At the tip of each arm of a quadcopter, this piece joins the motor and its controller to a carbon tube of 40 mm diameter; 400 a year are needed. Measure from the point where the motor's axis crosses the tube's axis, positive outward. The tube ends at +27 mm and has a 4 mm cross hole at +9 mm, square to the motor's axis, which leans 5° about the tube.

The controller's tray needs a flat seat 23 mm above the tube's axis, with M3 threads at -36 and +8 mm, 14 mm to each side. Leads from the tube rise into the tray through its 16 x 20 mm opening at +35.5 mm. A lamp plugs into the outer end, held by side screws at +40 mm. The motor pulls up with 140 N and twists with 6 N·m about its own axis. Damaged tubes get replaced, and the mount should be used again.

A clamp lets the mount come off a broken tube. Its section is the same all along: a 46 mm ring with a 40.1 mm bore, a 34 mm wide pad above and a lug below. An extrusion in 6061 gives ring, pad and lug at once, and milling does the rest.

The mount is 92 mm long, from -44 to +48 mm, and grips 71 mm of tube. The motor's 6 N·m becomes a couple of about 130 N over two thirds of that length. A 2 mm slit and three M3 screws through the lug close the ring. A pin through the tube's cross hole keeps the mount from turning on the tube, and so holds the motor at its 5° lean. The mount has only this one pin hole, at +9 mm. A second at -9 mm would have no mate in the tube, and a new tube pinned there would put the motor 18 mm too far out.

The lead opening lies beyond the tube's end, so the carbon needs no large hole. The same free length of bore takes the lamp. Threads beside the bore have 7 to 10 mm of metal. Each side also has two 7 x 21 mm slots.

The part in CadQuery (millimetres):

```python
"""Motor mount."""

import math

import cadquery as cq

CLEAR = {3: 3.4, 4: 4.5, 5: 5.5, 6: 6.6}
GLUE_GAP = 0.1  # on the diameter; here it lets the tube slide in before it is clamped, without glue
LEAD_IN = 0.5
ARM_D = 40
SLEEVE_D = 46
MOUNT_X, MOUNT_PAD_W, MOUNT_PAD_Z = (-44, 48), 34, 23
MOUNT_LUG_W, MOUNT_LUG_Z, MOUNT_SLIT = 12, -31, 2
PINCH_X, PINCH_Z = (-34, -5.5, 23), -26.5
MOUNT_SLOT_X, MOUNT_SLOT = 23.5, (7, 21)
MOUNT_PIN_X, MOUNT_PIN_D, LAMP_SCREW_X = 9, 4, 40
WIRE_HOLE_X, WIRE_HOLE, WIRE_HOLE_R = 35.5, (16, 20), 5
PAD_SCREWS = [(x, y) for x in (-36, 8) for y in (-14, 14)]

half = SLEEVE_D / 2
length = MOUNT_X[1] - MOUNT_X[0]
pad_y, lug_y = MOUNT_PAD_W / 2, MOUNT_LUG_W / 2
pad_root = math.sqrt(half**2 - pad_y**2)  # where the pad and the lug meet the sleeve
lug_root = -math.sqrt(half**2 - lug_y**2)

mount = (
    cq.Workplane("YZ", origin=(MOUNT_X[0], 0, 0))
    .moveTo(-pad_y, MOUNT_PAD_Z)
    .lineTo(pad_y, MOUNT_PAD_Z)
    .lineTo(pad_y, pad_root)
    .threePointArc((half, 0), (lug_y, lug_root))
    .lineTo(lug_y, MOUNT_LUG_Z)
    .lineTo(-lug_y, MOUNT_LUG_Z)
    .lineTo(-lug_y, lug_root)
    .threePointArc((-half, 0), (-pad_y, pad_root))
    .close()
    .moveTo(0, 0)
    .circle((ARM_D + GLUE_GAP) / 2)
    .extrude(length)
)
# Chamfers the mouth of the bore
mount = mount.faces("<X").edges(cq.selectors.RadiusNthSelector(0)).chamfer(LEAD_IN)

slit = cq.Workplane("XY", origin=(MOUNT_X[0], 0, MOUNT_LUG_Z)).box(
    length, MOUNT_SLIT, -MOUNT_LUG_Z, centered=(False, True, False)
)
side_slots = (
    cq.Workplane("XZ")
    .pushPoints([(side * MOUNT_SLOT_X, 0) for side in (1, -1)])
    .slot2D(MOUNT_SLOT[1], MOUNT_SLOT[0], 90)
    .extrude(SLEEVE_D, both=True)
)
wire_hole = (
    cq.Workplane("XY")
    .center(WIRE_HOLE_X, 0)
    .rect(*WIRE_HOLE)
    .extrude(MOUNT_PAD_Z)
    .edges("|Z")
    .fillet(WIRE_HOLE_R)
)
mount = mount.cut(slit).cut(side_slots).cut(wire_hole)

# one only, so that a new tube can't be pinned in the wrong place
pin_hole = cq.Workplane("XZ").center(MOUNT_PIN_X, 0).circle(MOUNT_PIN_D / 2).extrude(SLEEVE_D, both=True)
lamp_hole = cq.Workplane("XZ").center(LAMP_SCREW_X, 0).circle(CLEAR[3] / 2).extrude(SLEEVE_D, both=True)
mount = mount.cut(pin_hole).cut(lamp_hole)

pinch = cq.Workplane("XZ").pushPoints([(x, PINCH_Z) for x in PINCH_X])
mount = mount.cut(pinch.circle(CLEAR[3] / 2).extrude(-MOUNT_LUG_W / 2))
pinch = cq.Workplane("XZ").pushPoints([(x, PINCH_Z) for x in PINCH_X])
mount = mount.cut(pinch.circle(3 / 2).extrude(MOUNT_LUG_W / 2))

pad_holes = cq.Workplane("XY").pushPoints(PAD_SCREWS).circle(3 / 2).extrude(MOUNT_PAD_Z)
result = mount.cut(pad_holes)
```
